A camera hangs under a light carrier, a 2 mm aluminium sheet cut into a lattice. The sheet needs stiffening from above where the camera is fixed. Measure from the carrier's centre on its top face, x across and y to the back.

- The camera's bracket, 3 mm thick, lies under the sheet, held by two M3 screws at x = ±18, y = 36 mm. They are countersunk, 12 mm long, enter from above and end in lock nuts 4 mm high. Their heads must not stand out.
- The carrier's slanting edges lie at x = ±63.5 mm where y = 14, and at ±34.6 mm where y = 64. Stay inside them.
- Joint washers begin at y = 85 mm. Keep the area in front of y = 0 open for leads.
- Camera and lens weigh 0.3 kg, centred about 70 mm below, at y = 16 mm, and tilt up to 45 degrees.
- Hands touch it, and it is in plain view.
- 30 a year.

The screws set the thickness. Bracket, carrier and nut take 3 + 2 + 4 = 9 mm of the 12 mm, so up to 3 mm is left. A sheet of 2.5 mm fits and, with the heads 0.1 mm below its face, lets the screws pass 0.6 mm through the nuts. It is also thick enough to sink the heads, which are 1.65 mm high.

The countersinks are wider than the heads, which measure 5.6 mm. The heads' cone takes up only (5.6 − 3) / 2 = 1.3 mm of the height, so in a countersink of 5.6 mm a rim of up to 0.35 mm would stand out. To sink the rim too takes 5.6 + 2 × 0.35 = 6.3 mm. At 6.5 mm the heads lie 0.1 mm below the face.

The load is small, though the weight hangs 20 mm in front of the screws: 3 N × (0.07 m × sin 45° + 0.02 m × cos 45°) = 0.19 N m. What counts is stiffness over the open lattice. A solid 2.5 mm sheet is (2.5 / 2)³ = 2 times as stiff in bending as even a solid 2 mm one.

The plate covers y = 14 to 64 mm. It is 104 mm wide in front and about 51 mm at the back, so its sides run parallel to the carrier's edges, 8 mm inside them. It spans several lattice ribs and leaves leads and joints free.

It is laser-cut from 5052-H32, with 2 mm corners, then drilled and countersunk in a jig. Tumbling breaks the edges before it is powder-coated.

The model, in OpenSCAD:

```openscad
// Top plate. Stiffens the lattice where the camera hangs.

$fn = 96;
eps = 0.01;

SIDES = [-1, 1];
CLEAR_M3 = 3.4;  // ISO 273 medium
CSK_M3 = 6.5;  // sinks the 5.6 mm head together with its rim
TOP_T = 2.5;
TOP_FRONT = 14;
TOP_BACK = 64;
TOP_W = 104;
TOP_SHOULDER = 4;
TOP_R = 2;
CAMERA_SCREW_X = 18;
CAMERA_SCREW_Y = 36;
CAMERA_SCREWS = [for (s = SIDES) [s * CAMERA_SCREW_X, CAMERA_SCREW_Y]];

back = TOP_W / 2 - (TOP_BACK - TOP_FRONT - TOP_SHOULDER) * tan(30);
half = [
    [TOP_W / 2, TOP_FRONT],
    [TOP_W / 2, TOP_FRONT + TOP_SHOULDER],
    [back, TOP_BACK]
];

module plan() {
    offset(r = TOP_R)
        offset(delta = -TOP_R)
            polygon(concat(half, [for (i = [2:-1:0]) [-half[i][0], half[i][1]]]));
}

// Through hole with a 90 degree countersink in the top face
module countersunk_hole() {
    rotate_extrude()
        polygon([
            [0, -eps],
            [CLEAR_M3 / 2, -eps],
            [CLEAR_M3 / 2, TOP_T - (CSK_M3 - CLEAR_M3) / 2],
            [CSK_M3 / 2 + eps, TOP_T + eps],
            [0, TOP_T + eps]
        ]);
}

difference() {
    linear_extrude(TOP_T)
        plan();
    for (p = CAMERA_SCREWS)
        translate(p)
            countersunk_hole();
}
```
